- Purpose: carry the right end of a condenser coil and form the side of its air duct. Outdoor air rises between a wall and the coil, then leaves backwards through the fins.
- Datum: x from the middle, y from the unit's inner face, z upwards. Fins end at x 175 and fill y 149.2 to 193.2.
- Tubes, 7.94 mm outside when laced in, then expanded to 8.2 mm: eleven at y 182.2 from z 751.85 down, eleven at y 160.2 from z 739.15 down, pitch 25.4.
- Wall's rear face at y 100: M4 screws from the front at x 167.5, z 490 and 735.
- Roof's underside at z 764: a 4 mm rivet at x 169, y 170.5.
- Sill under the coil: 4 mm rivets at y 159.2 and 181.2, z 468.
- Rear cover's inner face at y 199 with 4 mm foam, x 175 to 187, to be squeezed 25 to 40%.
- Half a 2 kg coil at 5 g: 49 N. Damp air. 3,000 a year.

One sheet can be both coil holder and duct side if its web runs the full depth, from the wall at y 100 to the foam at the back. The 49 mm between wall and fins is then closed at this end, and the air has to go through the coil.

I fold it from 1.0 mm galvanised steel. A foot turns in along the wall, with two holes for pressed-in M4 nuts. A 14 mm lip turns outwards at the rear, its face at y 196.2, which leaves the foam 2.8 mm of its 4: squeezed 30%.

A short tab, 26 mm long, turns in under the roof for the rivet there, so the coil is held at the top as well as on the wall. The web runs down to z 462, below the coil, to take the sill's two rivets.

The 22 tube holes are 8.15 mm. The tubes grip them when they are expanded, so the coil needs no other fixing to the plate.

CAD program (FreeCAD, mm):

```python
"""Condenser right plate."""

from math import radians, sin, sqrt
import FreeCAD as App
import Part
from FreeCAD import Vector

HEIGHT, DEPTH = 745, 200
SHEET = 1.0  # every bend has an inside radius of one thickness
RIVET_HOLE = 4.1
M4_NUT_HOLE = 5.4
FLANGE = 20
TOP = FLANGE + HEIGHT
REAR = DEPTH - SHEET  # inner face of the rear cover
COIL_SEAL = 4
FOAM_SQUEEZE = 0.3
WALL_Y = 99
TUBE_PITCH = 25.4
COLLAR = 8.15
ROW_PITCH = TUBE_PITCH * sin(radians(60))
COIL_DEPTH, FIN_MARGIN = 44, 8
FIN_PITCH = 2
PACK_FINS = 25
PACKS = 7
COIL_LENGTH = PACKS * PACK_FINS * FIN_PITCH
COIL_LIP = 3
COIL_RIM = 14
COIL_FOOT = 15
COIL_SCREW = 7.5
CONDENSER_TUBES = 22
CONDENSER_AT = (-COIL_LENGTH / 2, REAR - COIL_SEAL * (1 - FOAM_SQUEEZE) - COIL_LIP - COIL_DEPTH, 618.5)
CONDENSER_RIVET_X, CONDENSER_RIVET_Y, COVER_RIVET_Y, COVER_RIVET_Z = 169, 170.5, (12, 34), 8
CONDENSER_SCREW_Z = (490, 735)
UP = Vector(0, 0, 1)
RIGHT = Vector(1, 0, 0)
OUTDOORS = Vector(0, 1, 0)


def fin_height(tubes):
    return (tubes - 1) * TUBE_PITCH / 2 + 2 * FIN_MARGIN


def tube_centres(tubes):
    """From the top down, the rear row first: the order in which they are joined."""
    return [((COIL_DEPTH + (-1) ** k * ROW_PITCH) / 2, ((tubes - 1) / 2 - k) * TUBE_PITCH / 2) for k in range(tubes)]


SILL_Z = round(CONDENSER_AT[2] - fin_height(CONDENSER_TUBES) / 2 - 1)


def folded(points, t=SHEET):
    """The section of a sheet with square folds. The points run along one face, with the metal on their left."""
    face = [Vector(p[0], p[1], 0) for p in points]
    ways = [(b - a).normalize() for a, b in zip(face, face[1:])]
    lefts = [Vector(-w.y, w.x, 0) for w in ways]
    other = [p + (a + b) * (t / (1 + a.dot(b))) for p, a, b in zip(face, lefts[:1] + lefts, lefts + lefts[-1:])]
    radii = [2 * t if a.cross(b).z > 0 else t for a, b in zip(ways, ways[1:])]
    corners = list(zip(face, [0] + radii + [0]))
    corners += reversed(list(zip(other, [0] + [3 * t - r for r in radii] + [0])))
    edges, last = [], corners[-1][0]
    for k, (p, r) in enumerate(corners):
        a = (p - corners[k - 1][0]).normalize()
        b = (corners[(k + 1) % len(corners)][0] - p).normalize()
        start, end = p - a * r, p + b * r
        edges.append(Part.LineSegment(last, start).toShape())
        if r:
            middle = p + (b - a) * (r * (1 - sqrt(0.5)))
            edges.append(Part.Arc(start, middle, end).toShape())
        last = end
    return Part.Face(Part.Wire(edges))


def fold_y(points, y0, y1, t=SHEET):
    """A folded sheet of section (x, z) from y0 to y1."""
    section = folded(points, t)
    section.Placement = App.Placement(Vector(0, y0, 0), App.Rotation(RIGHT, 90))
    return section.extrude(OUTDOORS * (y1 - y0))


def fold_z(points, z0, z1, t=SHEET):
    """A folded sheet of section (x, y) from z0 to z1."""
    return folded(points, t).translated(UP * z0).extrude(UP * (z1 - z0))


def drills(places, axis, d, reach=3):
    return [Part.makeCylinder(d / 2, 2 * reach, p - axis * reach, axis) for p in places]


x, y, z = CONDENSER_AT
wall, lip, roof = WALL_Y + SHEET, y + COIL_DEPTH + COIL_LIP - SHEET, TOP - SHEET

# The left plate, then its mirror image
plate = fold_z([(x - COIL_RIM, lip), (x - SHEET, lip), (x - SHEET, wall), (x + COIL_FOOT, wall)], SILL_Z - COIL_RIM, roof - 2 * SHEET)
tab = fold_y([(x + COIL_FOOT, roof), (x - SHEET, roof), (x - SHEET, roof - 10)], CONDENSER_RIVET_Y - 20, CONDENSER_RIVET_Y + 6)
plate = plate.fuse(tab).removeSplitter()

holes = drills([Vector(x + COIL_SCREW, wall, v) for v in CONDENSER_SCREW_Z], OUTDOORS, M4_NUT_HOLE)
holes += drills([Vector(x, y + COIL_DEPTH - v, SILL_Z - COVER_RIVET_Z) for v in COVER_RIVET_Y], RIGHT, RIVET_HOLE)
holes += drills([Vector(-CONDENSER_RIVET_X, CONDENSER_RIVET_Y, TOP)], UP, RIVET_HOLE)
holes += drills([Vector(x, y + u, z + v) for u, v in tube_centres(CONDENSER_TUBES)], RIGHT, COLLAR)
plate = plate.cut(holes)

result = plate.mirror(Vector(0, 0, 0), RIGHT)
Part.show(result)
```
